- Air on this ring piston pushes back the springs of a holding brake and frees it.
- Datum: the brake's input face, z toward its output.
- Chamber: cast iron, 176 mm outside, 72 mm inside, floor at z = 97. Air enters at the floor, 5.5 to 6.9 bar.
- With the brake on, the front face stands at z = 75. Air moves it 1 mm forward to a stop at z = 74. As the brake wears, it starts up to 2 mm further back.
- Six push rods, 12 mm across, meet the front face on a 154 mm circle, each with an M4 screw through it. Together they need 9.7 kN.
- A 5 mm dowel stands 6 mm out of the floor at radius 62 and 180°, and must keep the piston from turning. The rods are evenly spaced from 15°.
- The brake may run 80 °C above room temperature.
- 600 a year.

The chamber gives π/4 × (176² − 72²) = 20,260 mm², so 5.5 bar makes 11.1 kN against the 9.7 kN needed. The piston is turned from aluminium 6061-T6.

Aluminium grows about 0.18 mm more than iron across 176 mm at 80 °C of rise. The outside therefore has 0.4 mm of play, and the bore, with 0.2 mm, does the guiding while the brake is cool. At the full 80 °C of rise the bore's play has grown to 0.27 mm and the outside's has shrunk to 0.22 mm, so the rim guides there, and still runs free. Each face has a groove for a 3.5 mm O-ring, 3.05 mm deep from the chamber wall, which squeezes the ring by 13%.

The ring is 19 mm thick. Its inner edge overhangs the rods by 41 mm; at 0.69 MPa a strip there sees about 10 MPa. At full wear 1 mm remains to the floor.

Rod recesses, 2 mm deep, and their M4 threads are blind, as is the 5.5 mm dowel hole, so no air leaks through.

CAD program (CadQuery, mm):

```python
"""Piston."""

import cadquery as cq

PITCH = {2.5: 0.45, 3: 0.5, 4: 0.7, 5: 0.8, 6: 1, 8: 1.25, 10: 1.5, 14: 2, 16: 2}
RUN_OUT = 3  # pitches of drilled hole under a blind thread
LEAD = 1  # lead-in on pilots, bores and shaft ends
SPIGOT_END = 74
CHAMBER_D = 176
CHAMBER_BORE = 72
CHAMBER_R = (CHAMBER_D + CHAMBER_BORE) / 4
DOWEL_D = 5
DOWEL_L = 16
DOWEL_IN = 10
STROKE = 1
PISTON_BACK, PISTON_END = SPIGOT_END + STROKE, 94
PISTON_PLAY, PISTON_HOT_PLAY = 0.2, 0.4  # guided by its bore, and by its rim when fully hot; the rim has room to grow
PISTON_DEPTH = 3.05
PISTON_GROOVE = 4.3
PISTON_SEAL_Z = 86
RODS = 6
ROD_R = 77
ROD_D = 12
ROD_SINK = 2
ROD_THREAD = 11
SPRING_PLACES = 12
LANE = 60


def ring(bore, outside, z0, z1):
    return cq.Workplane("XY", origin=(0, 0, z0)).circle(outside / 2).circle(bore / 2).extrude(z1 - z0)


def drill_rods(body, z, d, depth):
    """Holes at the rods, drilled toward +z."""
    return (
        body.copyWorkplane(cq.Workplane("XY", origin=(0, 0, z)))
        .polarArray(ROD_R, LANE + 180 / SPRING_PLACES, 360, RODS)
        .circle(d / 2)
        .cutBlind(depth)
    )


PISTON_DOWEL = (-CHAMBER_R, 0)
DOWEL_ROOM = DOWEL_L - DOWEL_IN + 2
PISTON_GROOVE_Z = (PISTON_SEAL_Z - PISTON_GROOVE / 2, PISTON_SEAL_Z + PISTON_GROOVE / 2)

part = (
    ring(CHAMBER_BORE + PISTON_PLAY, CHAMBER_D - PISTON_HOT_PLAY, PISTON_BACK, PISTON_END)
    .faces(">Z")
    .edges()
    .chamfer(LEAD)
    .cut(ring(CHAMBER_D - 2 * PISTON_DEPTH, CHAMBER_D, *PISTON_GROOVE_Z))
    .cut(ring(CHAMBER_BORE, CHAMBER_BORE + 2 * PISTON_DEPTH, *PISTON_GROOVE_Z))
)
part = drill_rods(part, PISTON_BACK, ROD_D + 0.2, ROD_SINK)
part = drill_rods(part, PISTON_BACK + ROD_SINK, 4, ROD_THREAD)
part = drill_rods(part, PISTON_BACK + ROD_SINK, 4 - PITCH[4], ROD_THREAD + RUN_OUT * PITCH[4])
part = (
    part.copyWorkplane(cq.Workplane("XY", origin=(0, 0, PISTON_END)))
    .pushPoints([PISTON_DOWEL])
    .circle((DOWEL_D + 0.5) / 2)
    .cutBlind(-DOWEL_ROOM)
)

result = part
```
